In a small walking robot, this plate joins a leg to the hip servo's horn. Datum: the vertical hip axis, with y along the foot.
- The horn lies against the underside, its two arms along y. Its hub, 6.95 mm across, stands 3.2 mm up from the arms. The arms are 2 mm thick and have 1.0 mm holes at y = ±11 for 1.4 x 5 mm tapping screws.
- Above, the servo's gear cap ends 4 mm over the arms' face and reaches 8.7 mm from the axis.
- Two leg plates hang below, each 3 mm thick and 21 mm wide, with mid-planes at y = ±22. Each has a 4.5 mm tab at both edges and is pulled up by an M3 screw at its middle.
- Cables pass 28.8 mm from the axis.
- It must pass 0.18 N m of twist, and 0.18 N m of roll about the y axis, with 3.6 N of weight.

The robots need 4,000 a year.

Both horn screws lie on the y axis, so they have little lever against roll. The hub takes it instead, and the plate gets a reamed 7 mm H7 seat, chamfered from below where the hub enters. With 0.05 mm of play over the 2.7 mm behind the chamfer, the leg can tilt about 1° before the hub bears.

The screws are left with the twist: 0.18 N m over their 22 mm spacing is 8 N each. Their holes are drilled at 1.45 mm in the same jig as the seat.

The rest is laser-cut from 3 mm acrylic. That thickness leaves 1 mm under the servo's cap, and lets a 5 mm screw reach through the full 2 mm of the horn.

The blank is 21 x 52 mm. Notches open to its sides take the leg plates' tabs with 0.25 mm of play, and 2.4 mm of sheet remains beyond them. Its corners sweep 27.7 mm, inside the cables.

The model, in build123d:

```python
"""Leg top plate."""

from build123d import *

SHEET = 3  # cast sheet; each lot is measured, and the slots follow it
TAB_PLAY, LEAD_IN = 0.25, 0.3
M3_HOLE = 3.2
TAPPING_HOLE = 1.45
HUB_HOLE = 7
HIP_SCREW_R = 11
HIP_SCREWS = [(0, -HIP_SCREW_R), (0, HIP_SCREW_R)]
LEG_W = 21
LEG_TAB = 4.5
LEG_SPAN = 47
TOP_PLATE_L, TOP_PLATE_R = 52, 1
LEG_SCREW_Y = (LEG_SPAN - SHEET) / 2

with BuildPart() as plate:
    with BuildSketch():
        RectangleRounded(LEG_W, TOP_PLATE_L, TOP_PLATE_R)
        with GridLocations(LEG_W, 2 * LEG_SCREW_Y, 2, 2):
            Rectangle(2 * LEG_TAB + TAB_PLAY, SHEET + TAB_PLAY, mode=Mode.SUBTRACT)
        with GridLocations(0, 2 * LEG_SCREW_Y, 1, 2):
            Circle(M3_HOLE / 2, mode=Mode.SUBTRACT)
    extrude(amount=SHEET)
    with Locations(Rot(180, 0, 0)):  # the horn's hub comes in from below
        CounterSinkHole(HUB_HOLE / 2, HUB_HOLE / 2 + LEAD_IN, counter_sink_angle=90)
    with Locations(*[(x, y, SHEET) for x, y in HIP_SCREWS]):
        Hole(TAPPING_HOLE / 2)

result = plate.part
```
